- Two of these grip a gear wheel from both sides in an artificial wrist, pass its torque to the shaft, and let it slip when the hand is knocked.
- Datum: the shaft's shoulder, 11.6 mm across, z = 0.
- Shaft seat: 9.16 mm round with two flats 8.16 mm apart and corners rounded to 1.6 mm, from z = 0 to 5.4. Both parts must turn with it, and the outer one must slide.
- Wheel: hardened steel, 5 mm wide, from z = 0.3 to 5.3, 14.75 mm at the tooth roots. Its bore will be cut to suit, but must leave 1.2 mm of rim under the teeth.
- A spring, 8.2 mm in the bore, pushes the outer part toward the shoulder with 410 N.
- Must carry 1.6 N m, slip near 2.2 N m, and let go without sticking. Lightly greased.
- 120 a year.

Flat faces of this size would slip far too soon: 2 x 0.12 x 410 N x 5.7 mm is only 0.56 N m. A cone of 15 degrees a side multiplies that by 1 / sin 15°, to about 2.2 N m. A slimmer cone would grip harder but might jam. At 15 degrees, friction would have to exceed 0.27 before it stuck.

Each cone is 12.2 mm across at the big end and 2.6 mm long. The pair leaves 0.4 mm between them in the middle, so the spring can keep pressing as they wear, but only for 0.2 mm: then it lands on the end of the shaft's seat. The big end stands 0.3 mm proud of the wheel.

Phosphor bronze slides on hardened steel without seizing. The cone is turned, then the seat is milled: 9.2 mm round with flats 8.2 mm apart, and 1.6 mm corner radii that a 3 mm cutter can reach. At the small end, 0.8 mm of wall is left.

CAD program (build123d, mm):

```python
"""Wrist cone."""

import math
from build123d import *

WHEEL_WIDTH, CONE_ANGLE, CONE_PROUD, CONE_GAP = 5, 15, 0.3, 0.4  # the slip clutches: a wheel squeezed between two cones
CONE_STACK = WHEEL_WIDTH + 2 * CONE_PROUD
WRIST_CONE_D = 12.2
WRIST_SEAT_D = 9.2
WRIST_SEAT_FLATS = 8.2
FAR = 500


def half_section(profile):
    """The sketch to revolve about Z, from corners (diameter, z) or (diameter, z, chamfer)."""
    corners, points = [Vector(p[0] / 2, 0, p[1]) for p in profile], []
    for k, (p, corner) in enumerate(zip(profile, corners)):
        beside = (corners[k - 1], corners[(k + 1) % len(corners)])
        points += [corner + (other - corner).normalized() * p[2] for other in beside] if len(p) > 2 else [corner]
    return Face(Wire.make_polygon(points))


def wrist_seat(play=0):
    """The two flats that turn the cones."""
    with BuildSketch() as seat:
        Circle((WRIST_SEAT_D - play) / 2)
        Rectangle(FAR, WRIST_SEAT_FLATS - play, mode=Mode.INTERSECT)
        fillet([v for v in seat.vertices() if abs(v.Y) > 1], 1.6)
    return seat.sketch.face()


def cone_d(big, depth):
    return big - 2 * depth * math.tan(math.radians(CONE_ANGLE))


def cone_profile(big, bore):
    length = (CONE_STACK - CONE_GAP) / 2
    return [(bore, 0), (big, 0), (cone_d(big, length), length), (bore, length)]


big = WRIST_CONE_D
seat = wrist_seat()

with BuildPart() as cone:
    revolve(half_section(cone_profile(big, 0)), Axis.Z)
    extrude(seat, CONE_STACK, both=True, mode=Mode.SUBTRACT)

result = cone.part
```
